We need a ring that hides and protects a row of screws at each end of a robot's forearm, and softens a knock there.

The forearm is an 83 mm tube. At its end it is turned down to 81.6 mm over a length of 11 mm, and in that step lie twelve countersunk M3 heads, 0.2 mm below the surface. Beyond the step stands a casting of 86 mm diameter. Another link passes alongside, its surface 65 mm from the tube's axis.

The ring must come off by hand for service and go back on without glue, must not creep round, and will see splashes, oil mist and wiping. It is in plain view. The yearly need is 1,000, two to an arm.

An endless elastic ring needs no fastening, so I mould it in silicone, which takes wiping and keeps its stretch over the years.

The bore is 79.6 mm, 2 mm under the seat. That is a 2.5% stretch: enough to hold it, and easy to roll off by hand. Its 11 mm length fills the step, so the tube's shoulder and the casting keep it from wandering.

As moulded it is 92 mm across, which makes the rubber 6.2 mm thick. It stands 4.5 mm proud of the tube and 3 mm proud of the casting, so a flat surface meets rubber before metal. Stretched on it grows a little, and still stays well inside the 65 mm radius. Both outer corners have a 2 mm radius, so that nothing catches on them. The section is plain, with no undercut, and leaves a simple two-part mould easily.

The part in build123d (millimetres):

```python
"""Forearm band."""

from types import SimpleNamespace as Sizes
from build123d import *

STRETCH = 2  # a rubber band's bore under its seat
FOREARM_TUBE = Sizes(d=83, wall=4.5, bore=75.6, lip_d=81.6, start=70, end=540, band=11, ring_d=92, count=12, hold_pitch=110)


def rounded(radius):
    """Marks a corner of a profile as a radius; a plain number there is a chamfer."""
    return -radius


def half_section(profile, plane=Plane.XZ):
    """The sketch of a turned shape, from corners (diameter, z) or (diameter, z, chamfer)."""
    with BuildSketch(plane) as section:
        with BuildLine():
            Polyline(*[(d / 2, z) for d, z, *_ in profile], close=True)
        make_face()
        for d, z, size in (corner for corner in profile if len(corner) == 3):
            corner = section.vertices().sort_by_distance((d / 2, z, 0))[0]
            if size > 0:
                chamfer(corner, size)
            else:
                fillet(corner, -size)
    return section.sketch


FOREARM_RING = [(FOREARM_TUBE.lip_d - STRETCH, 0), (FOREARM_TUBE.ring_d, 0, rounded(2)), (FOREARM_TUBE.ring_d, FOREARM_TUBE.band, rounded(2)),
                (FOREARM_TUBE.lip_d - STRETCH, FOREARM_TUBE.band)]
profile = FOREARM_RING

with BuildPart() as band:
    revolve(half_section(profile), Axis.Z)

result = band.part
```
